One wheel serves six places on an indoor tracked robot: as the outer half of four end wheels, and alone on two middle axles. We need 60,000 a year. Distances run outward from the track's centreline.

The track runs on a 30 mm diameter, out to 10.1 mm. Guide lugs 2.6 mm wide and 2.1 high run along its centre.

At the ends, an inner half offers a 7 mm hub face at 1.6 mm and four pegs, 90 degrees apart on an 8.4 mm radius. Their 3.4 mm tips end at 8.4 mm and must turn this wheel.

At the front and middle it spins on a 4 mm steel shoulder, under a 6.2 mm head at 9.3 mm. The middle shoulder's seat is at 1.4 mm. At the rear a 2.9 mm screw clamps it.

The worst load is 32 N. People see the outer face.

Using one moulding everywhere saves tools, so the hub has to suit a spinning and a clamped wheel alike. It runs from 1.6 to 9.1 mm. That leaves 0.2 mm under the fixed screw head, and another 0.2 mm at the seat of the middle axle. The bore is 4.2 mm at the outer face and widens inward by its draft.

The tread is 8.4 mm wide and starts at 1.6 mm, clear of the lugs. Its inner edge is chamfered 0.5 mm so that lugs do not climb it in a turn.

Eight 3.6 mm holes, with lead-ins at the back, accept the four pegs in any of eight positions and give the face an even pattern. A raised bead runs round the web outside them.

ABS moulds with a clean coloured face. The 1.2 mm rim and 1.1 mm web are nearly equal in thickness, which helps against sink marks. The gate is at the tread's outer edge, off the visible face.

The part in build123d (millimetres):

```python
"""Wheel. z = 0 is its back, 1.6 mm out from the track's centreline, and z points outward."""

import math
from build123d import *

DRAFT, FINE_DRAFT = 1, 0.6  # on walls; on the tread and the bore
LEAD_IN = 0.5
WHEEL_D = 30
HALF_W, RIM, WEB, HUB_D, WHEEL_BORE = 8.4, 1.2, 1.1, 7, 4.2
WEB_FACE, HUB_FACE = 6.8, 7.5  # from the back of the outer half
BEAD_R, BEAD_W, BEAD_H = 11.6, 1.1, 1
WEB_HOLES = 8
WEB_HOLE_D = 3.6
WEB_HOLE_R = 8.4
UP = (Align.CENTER, Align.CENTER, Align.MIN)


def lean(height, draft=DRAFT):
    return abs(height) * math.tan(math.radians(draft))


def boss(d, start, end, at=((0, 0),), draft=DRAFT, mode=Mode.ADD):
    """Round bosses or holes along z: d across at start, and narrowing toward end."""
    radii = [d / 2, d / 2 - lean(end - start, draft)][:: 1 if end > start else -1]
    with Locations(*[(x, y, min(start, end)) for x, y in at]):
        if draft:
            Cone(*radii, abs(end - start), align=UP, mode=mode)
        else:
            Cylinder(d / 2, abs(end - start), align=UP, mode=mode)


def drum(web_face):
    """Tread and web of a wheel half; the tread is widest at its outer edge, and chamfered where the lugs pass."""
    r, web_back = WHEEL_D / 2, web_face - WEB
    with BuildPart() as half:
        if web_face < HALF_W:
            boss(WHEEL_D, HALF_W, 0, draft=FINE_DRAFT)
            chamfer(half.edges().group_by(Axis.Z)[0], LEAD_IN)
            boss(2 * (r - RIM), HALF_W, web_face, draft=8, mode=Mode.SUBTRACT)
        else:
            boss(WHEEL_D, HALF_W - LEAD_IN, 0, draft=FINE_DRAFT)
            boss(WHEEL_D, HALF_W - LEAD_IN, HALF_W, draft=45)
        boss(2 * (r - RIM), 0, web_back, mode=Mode.SUBTRACT)
        fillet(half.edges().filter_by_position(Axis.Z, web_back - 0.01, web_back + 0.01), 0.5)
    return half.part


def web_holes(every=1, first=0):
    return [(WEB_HOLE_R * math.cos(a), WEB_HOLE_R * math.sin(a)) for a in (2 * math.pi * (k + 1) / WEB_HOLES for k in range(first, WEB_HOLES, every))]


with BuildPart() as wheel:
    add(drum(WEB_FACE))
    boss(HUB_D, WEB_FACE - WEB, 0)
    boss(HUB_D, WEB_FACE, HUB_FACE, draft=8)
    with BuildSketch(Plane.XZ) as bead:
        with Locations((BEAD_R, WEB_FACE)):
            Trapezoid(BEAD_W + 0.3, BEAD_H, 80, align=(Align.CENTER, Align.MIN))
        fillet(bead.vertices().group_by(Axis.Y)[-1], 0.4)
    revolve(axis=Axis.Z)
    boss(WEB_HOLE_D, WEB_FACE - WEB, WEB_FACE, web_holes(), 0, Mode.SUBTRACT)
    boss(WEB_HOLE_D + 0.6, WEB_FACE - WEB, WEB_FACE - WEB + 0.3, web_holes(), 45, Mode.SUBTRACT)
    boss(WHEEL_BORE + 2 * lean(HUB_FACE, FINE_DRAFT), 0, HUB_FACE, draft=FINE_DRAFT, mode=Mode.SUBTRACT)

result = wheel.part
```
